Two of these, front and rear, carry an air cylinder above a knife gate valve. Heights are from the pipe axis, depths from the blade's mid-plane, widths from the centre line.

- Valve body: M10 threads 27.5 mm out, 112 up, on faces 38 deep; and 69 out, 101.5 up, 16.5 deep.
- Cylinder cap: M8 bolts 25 mm out, 38 deep, and 53 out, 16.5 deep, all 275 up. The cap's underside is at 286.
- Thrust: 7.1 kN up or down, shared by the pair.
- Pipe flanges: 200 mm diameter, starting 25.5 deep.
- M12 proximity switches look in on the centre line, at about 158 up in front and 248 at the rear.
- A spanner must reach the gland nuts from the side, 69 out and 147 up in the mid-plane.
- Bolt heads stay within 55.5 deep.
- Hosed down. The valve sells on price; 3,000 parts a year.

Each plate carries half of 7.1 kN between bolting faces at two depths. A hat section in 3 mm S235 meets both: the web lies on the 38 mm faces and the flanges on the 16.5 mm ones. Laser cutting and four bends need no pattern and no milled faces, and the slots come with the outline. Powder coat protects it from hosing.

At the weakest level the slotted web keeps about 150 mm², so 3,550 / 150 gives 24 MPa, far below yield. The bolts hold by friction. Four M10 at 30 Nm clamp with 60 kN, which holds 9 kN at 0.15; four M8 at 20 Nm hold 7.5 kN.

The sides lean in 4.5° to follow the bolts. The foot is arched to pass the pipe flange's rim with at least 1.5 mm. Both switch windows are in every plate, so one shape serves front and rear. The flanges of the two plates stay 33 mm apart, which leaves the sides open for the spanner. A sight slot and guard holes complete it.

CAD program (build123d, mm):

```python
"""Yoke plate. A tapering hat section. The web's inner face is z = 0, and y runs up from its foot, 91 above the pipe axis. Sizes named _Z are heights above that axis."""

from math import cos, radians, sin, tan
from build123d import *

PLATE_T, BEND_R, PLATE_Z, PLATE_H, WEB_FOOT, PLATE_LEAN = 3, 3, 91, 194, 50, 4.5
WEB_Y, FLANGE_Y, FLANGE_W, PLATE_CORNER, ARCH = 38, 16.5, 19.5, 3, (45, 12.5)
FOOT_BOLT, EAR_BOLT, HEAD_BOLT, LOBE_BOLT = (27.5, 112), (69, 101.5), (25, 275), (53, 275)  # out from the centre line, up from the pipe axis
SENSOR_Z, WINDOW, SWITCH_X, SWITCH_PITCH, SWITCH_SLOT = (153, 243), (22, 12.6), 24, 27, (13, 5.5)
SIGHT_AT, SIGHT_SLOT, GUARD_Z, GUARD_IN, GUARD_D = (-28.5, 196.5), (127, 9.5), (182.5, 243), 12, 8.5
CLEAR = {8: 9, 10: 11}
BEND_SPAN, PLATE_DROP = 2 * BEND_R + PLATE_T, WEB_Y - FLANGE_Y


def pair(x, z):
    return [(x, z), (-x, z)]


def on_lean(out, up):
    """A point of the plate, out from the right edge of its web, at a height above its foot."""
    return WEB_FOOT - up * tan(radians(PLATE_LEAN)) + out / cos(radians(PLATE_LEAN)), up


def plate_web():
    with BuildSketch() as web:
        with BuildLine():
            top = on_lean(0, PLATE_H)[0]
            Polyline((ARCH[0], 0), (WEB_FOOT, 0), (top, PLATE_H), (-top, PLATE_H), (-WEB_FOOT, 0), (-ARCH[0], 0))
            ThreePointArc((-ARCH[0], 0), (0, ARCH[1]), (ARCH[0], 0))
        make_face()
        with Locations((0, -PLATE_Z)):
            with Locations(pair(*FOOT_BOLT)):
                Circle(CLEAR[10] / 2, mode=Mode.SUBTRACT)
            with Locations(pair(*HEAD_BOLT)):
                Circle(CLEAR[8] / 2, mode=Mode.SUBTRACT)
            with Locations(SIGHT_AT):
                SlotOverall(*SIGHT_SLOT, rotation=90, mode=Mode.SUBTRACT)
            with Locations([(0, z) for z in SENSOR_Z]):  # M12 proximity switches: shut in the front plate's lower window, open in the rear plate's upper one
                SlotOverall(*WINDOW, rotation=90, mode=Mode.SUBTRACT)
                with Locations((SWITCH_X, 0)), GridLocations(0, SWITCH_PITCH, 1, 2):
                    SlotOverall(*SWITCH_SLOT, rotation=90, mode=Mode.SUBTRACT)
    return web.sketch


def plate_flange():
    """The right flange, with its holes for a guard."""
    rise = BEND_SPAN * sin(radians(PLATE_LEAN))
    with BuildSketch() as flange:
        Polygon(on_lean(BEND_SPAN, rise), on_lean(BEND_SPAN + FLANGE_W, rise), on_lean(BEND_SPAN + FLANGE_W, PLATE_H + rise), on_lean(BEND_SPAN, PLATE_H + rise), align=None)
        fillet(flange.vertices().sort_by(Axis.X)[1::2], PLATE_CORNER)
        with Locations([on_lean(BEND_SPAN + GUARD_IN, z - PLATE_Z) for z in GUARD_Z]):
            Circle(GUARD_D / 2, mode=Mode.SUBTRACT)
    return flange.sketch


wall = BEND_R + PLATE_T / 2
with BuildPart() as plate:
    with BuildSketch(Pos(WEB_FOOT, 0) * Rot(Z=PLATE_LEAN) * Rot(X=90)):
        with BuildLine():
            FilletPolyline((-1, PLATE_T / 2), (wall, PLATE_T / 2), (wall, PLATE_T / 2 - PLATE_DROP), (BEND_SPAN + 1, PLATE_T / 2 - PLATE_DROP), radius=wall)
        trace(line_width=PLATE_T)
        Rectangle(BEND_SPAN, 3 * PLATE_DROP, align=(Align.MIN, Align.CENTER), mode=Mode.INTERSECT)
    extrude(amount=-PLATE_H / cos(radians(PLATE_LEAN)))
    with BuildSketch(Plane.XY.offset(-PLATE_DROP)):
        add(plate_flange())
        for (x, z), size in ((EAR_BOLT, 10), (LOBE_BOLT, 8)):
            with Locations((x, z - PLATE_Z)):
                Circle(CLEAR[size] / 2, mode=Mode.SUBTRACT)
    extrude(amount=PLATE_T)
    mirror(about=Plane.YZ)
    extrude(plate_web(), PLATE_T, dir=(0, 0, 1))

result = plate.part
```
